Two pistons in a 32 mm bore work the lock of a robot tool changer. This part joins them and holds the pin that moves the lock's lever. Datum: its centre, bore axis along z.

- Pistons: inner faces at z ±17, flat outside a 20.2 mm recess that holds a ring magnet of 10 mm bore. An M6 thread runs from 3.1 to 18.1 mm behind each face. The second piston is screwed on inside the bore.
- Drive pin: shoulder screw ISO 7379, 6 × 25, with 9.5 mm of M5 thread. Its head's underside stands 26 mm from the axis.
- The lever loads the pin 23 mm from the axis with up to 515 N, either way.
- The bore is open to workshop air here, at 5 to 60 °C.
- Quantity: 400 a year.

Workshop air reaches this part, so I turn it from 303 stainless bar. It is 24 mm in diameter, so its end faces reach past the 20.2 mm magnet recess and bear on the pistons; the push goes through these shoulders and not through threads. An M6 stud at each end, 16.5 mm long with a 2 mm relief, stops 1.6 mm short of the end of the piston's thread.

The pin decides the middle. A flat is milled 11 mm from the axis, and a 6 mm seat goes 10 mm down from it. The shoulder then lands 1 mm above the axis, and 1 + 25 puts the head at 26. Sunk this deep, the shoulder takes the bending and the M5 thread only holds it down: 515 N × 12.4 mm / 21 mm³ is about 300 MPa, easy for a 12.9 screw.

The model, in FreeCAD:

```python
"""Slider."""

import math
import FreeCAD as App
import Part
from FreeCAD import Vector

DISC_EDGE = 0.4
SLIDER_D, SLIDER_L, SLIDER_FLAT, SLIDER_FLAT_L = 24, 34, 11, 14
STUD_M, STUD_L, STUD_RELIEF_D, STUD_RELIEF_W = 6, 16.5, 4.6, 2
DRIVE_D = 6
DRIVE_M = 5
DRIVE_SUNK = 10


def radial(r, z, x=0):
    """A place at r from the axis, with Z pointing outward."""
    return App.Placement(Vector(x, r, z), App.Rotation(Vector(1, 0, 0), -90))


def section(*points):
    """Half section of a round piece, as (radius, z)."""
    corners = [Vector(r, 0, z) for r, z in points]
    return Part.Face(Part.makePolygon(corners + corners[:1]))


def seat(d, depth, lead, angle=45):
    """A flat-bottomed bore with a lead-in, which is lead long and stands at an angle to the axis."""
    bore = Part.makeCylinder(d / 2, depth - lead, Vector(0, 0, -depth))
    mouth = Part.makeCone(d / 2, d / 2 + lead * math.tan(math.radians(angle)), lead, Vector(0, 0, -lead))
    return bore.fuse(mouth)


end, e = SLIDER_L / 2, DISC_EDGE
stud, tip = end + STUD_RELIEF_W, end + STUD_L
half = [(SLIDER_D / 2, end - e), (SLIDER_D / 2 - e, end), (STUD_RELIEF_D / 2, end), (STUD_RELIEF_D / 2, stud),
        (STUD_M / 2, stud), (STUD_M / 2, tip - 2 * e), (STUD_M / 2 - 2 * e, tip), (0, tip)]
profile = section(*[(r, -z) for r, z in reversed(half)], *half)
slider = profile.revolve(Vector(0, 0, 0), Vector(0, 0, 1), 360)

# seat of the drive pin
place = radial(SLIDER_FLAT, 0).toMatrix()
flat = Part.makeBox(SLIDER_D, SLIDER_FLAT_L, SLIDER_D, Vector(-SLIDER_D / 2, -SLIDER_FLAT_L / 2, 0))
hole = Part.makeCylinder(DRIVE_M / 2, SLIDER_D, Vector(0, 0, -SLIDER_D))
for cutter in (flat, seat(DRIVE_D, DRIVE_SUNK, e), hole):
    slider = slider.cut(cutter.transformed(place))

result = slider.removeSplitter()
Part.show(result)
```
